A filling machine's dial sits on an overload clutch. When the clutch trips, a steel ring on it rises 2 mm, and a switch must see this. Design the part that holds the switch.

Datum: deck top and dial axis. The ring is 170 mm across and 3 mm thick, with its lower face 118.5 mm above the deck at rest. The switch is an M12 x 1 inductive barrel, 50 mm long, range 4 mm. It looks level at the ring's edge from 2 mm away, with its axis 116.5 mm up, so that the ring leaves its field on rising. The gap must be adjustable.

The deck is 13.6 mm thick and may be drilled. The indexer housing, 106 mm high, reaches 95 mm from the axis on this side; the dial's underside is 139 mm up. Expect splashes. We need 30 a year.

Only 2 mm of lift separates "running" from "tripped", so the switch's height must not wander. A bent sheet angle would flex and vary at its bend. I mill an upright from 12.7 mm 6061 plate instead, 32 mm wide, and anodise it against splashes.

The M12 x 1 thread goes straight through the plate at 116.5 mm. Turning the switch sets the gap, and a thin nut locks it. The block ends 13 mm above that axis, at 129.5 mm, which leaves 7 mm of metal over the thread and 9.5 mm under the dial.

Two M5 threads, 20 mm apart and 14 mm deep, enter from below, so the screws come up through the deck and the bracket can't turn. An M5 x 25 screw gets 25 − 13.6 = 11.4 mm of thread. The foot is only as deep as the plate, so it fits beside the indexer housing.

CAD program (FreeCAD, mm):

```python
"""Trip bracket. It stands on the deck top at z = 0; the origin is the middle of its foot, and the dial axis lies 109.5 mm away towards -y."""

import FreeCAD as App
import Part
from FreeCAD import Vector

UP = Vector(0, 0, 1)
BACK = Vector(0, 1, 0)
P13 = 12.7
TRIP_RING = (170, 3)
TRIP_Z = 120
TRIP_LIFT = 2
TRIP_SWITCH_Z = TRIP_Z - TRIP_RING[1] / 2 - TRIP_LIFT  # the ring lies in the upper half of the switch's field, and lifts out of it
SENSOR_HOLES = [(-10, 0), (10, 0)]


def level(points, z):
    return [Vector(x, y, z) for x, y in points]


def block(x0, x1, y0, y1, z0, z1):
    return Part.makeBox(x1 - x0, y1 - y0, z1 - z0, Vector(x0, y0, z0))


def holes(d, depth, starts, way=UP):
    return [Part.makeCylinder(d / 2, depth, p, way) for p in starts]


def sensor_bracket(*heights):
    bracket = block(-16, 16, -P13 / 2, P13 / 2, 0, max(heights) + 13)
    cutters = holes(12, P13, [Vector(0, -P13 / 2, z) for z in heights], BACK)
    cutters += holes(5, 14, level(SENSOR_HOLES, 0))
    return bracket.cut(cutters)


result = sensor_bracket(TRIP_SWITCH_Z)
Part.show(result)
```
